The head of our robot has a lower front shelf with an open top. Design its cover. A speaker sits under it, and a computer of 25 W stands further back in the same housing, so warm air and sound must get out.

Datum is the middle of the straight rear edge; x is sideways, y forward. The plastic wall below is 548 mm wide at that edge and bulges forward to y 256 at the middle, in a curve a little fuller than an ellipse (exponent 2.2). M4 bosses are bonded inside it at (±261, 17) and (±201, 165). In front, the wall has a pocket 328 mm wide for a tilting screen; its back is at y 196, and the wall's corners on both sides of its mouth are rounded by 7 mm. An arm 100 mm wide lies 9 mm above the middle of the cover and is lifted by hand, so fingers will touch the edges. It is indoors, gets wiped, and 200 are needed a year.

Everything this cover meets lies in one plane, so it is a flat sheet: 2 mm 5052 aluminium, laser cut. The laser follows the fuller-than-elliptical rim at no extra cost and needs no tool.

The rim matches the outside of the wall, so the plate covers the wall's cut edge. At the front a bay 328 mm wide is cut back to y 196 for the screen's pocket. Where it meets the rim, sharp points of 57° at (±164, 212) would stand almost 8 mm past the wall's rounded corners, where fingers could catch them. Both are therefore rounded by 7 mm, like the corners below them. Four 5 mm holes take the M4 screws, with some room for bosses that are glued in by hand.

Air and sound leave through six slots of 72 x 4 mm, about 17 cm² in all. They lie in two groups centred 96 mm from the middle and start at 60 mm, so the arm, which reaches only 50 mm, doesn't cover them. Because hands come near whenever the arm is lifted, the edges are chamfered by 0.4 mm before powder coating; the model leaves this chamfer out.

The model, in CadQuery:

```python
"""Step plate, in its place on the robot: forward is -y, the middle of its rear edge lies at x 0, y -111, and its underside at z 645."""

import math
import cadquery as cq

RIM_IN = 12
HEAD_R = 274
STEP_Y = -111
STEP_Z = 647
LID_T = 2
HEAD_TOP = STEP_Z - LID_T
BROW = (HEAD_R, 256, 2.2)  # head front at the plate: half width, reach ahead of the step, fullness
BROW_DRAFT = 0.025
TRIM = 24
STEP_VENTS, STEP_VENT_SIZE = [(x, y) for y in (-222, -250, -278) for x in (96, -96)], (72, 4)
SCREEN_LEAN = 8
SCREEN_Y = -362
POCKET_W = 328
POCKET_DEPTH = 54
POCKET_EDGE = 7  # rounds the wall's corners beside the pocket, and the plate's above them


def brow_point(turn):
    """A point of the head front's outline, from one end (0) over the middle (90) to the other end (180)."""
    half, reach, full = BROW
    c, s = math.cos(math.radians(turn)), abs(math.sin(math.radians(turn)))
    r = (abs(c) ** full + s**full) ** (-1 / full)
    ahead = reach * r * s
    return (half - BROW_DRAFT * ahead) * r * c, STEP_Y - ahead


def step_boss(turn, glue=0.32):
    """The place of a boss under the step plate, square to the head front's wall."""
    x, y = brow_point(turn)
    (x0, y0), (x1, y1) = brow_point(turn - 1), brow_point(turn + 1)
    along = math.hypot(x1 - x0, y1 - y0)
    inward = RIM_IN + glue
    return x + (y1 - y0) / along * inward, y - (x1 - x0) / along * inward


STEP_BOSSES = [step_boss(t, 0.18) for t in (4, 176)]
BROW_BOSSES = [step_boss(t) for t in (41, 139)]
STEP_SCREWS = STEP_BOSSES + BROW_BOSSES

# The head front's outline runs on past the plate's rear edge and is trimmed there
past = math.degrees(TRIM / HEAD_R)
turns = list(range(0, 181, 10))
points = [brow_point(turn) for turn in turns]
(right_x, right_y), (left_x, left_y) = points[0], points[-1]
points = [
    (right_x + BROW_DRAFT * TRIM, right_y + TRIM),
    *points,
    (left_x - BROW_DRAFT * TRIM, left_y + TRIM),
]
beyond = cq.Workplane("XY", origin=(0, STEP_Y + 50, HEAD_TOP)).box(3 * HEAD_R, 100, 3 * LID_T)

lean = math.radians(SCREEN_LEAN)
pocket_y = SCREEN_Y + 14 * math.sin(lean) + POCKET_DEPTH * math.cos(lean)
pocket = (
    cq.Workplane("XY", origin=(0, pocket_y - 50, HEAD_TOP))
    .box(POCKET_W, 100, 3 * LID_T)
    .edges("|Z")
    .fillet(2)
)

plate = (
    cq.Workplane("XY", origin=(0, 0, HEAD_TOP))
    .spline(points, parameters=[-past, *turns, 180 + past])
    .close()
    .extrude(LID_T)
    .cut(beyond)
    .cut(pocket)
)
# the two foremost edges, where the bay meets the rim
plate = plate.edges().sort(lambda e: e.Center().y)[:2].fillet(POCKET_EDGE)

result = (
    plate.copyWorkplane(cq.Workplane("XY", origin=(0, 0, STEP_Z)))
    .pushPoints(STEP_VENTS)
    .slot2D(*STEP_VENT_SIZE)
    .cutThruAll()
    .pushPoints(STEP_SCREWS)
    .hole(5)
)
```
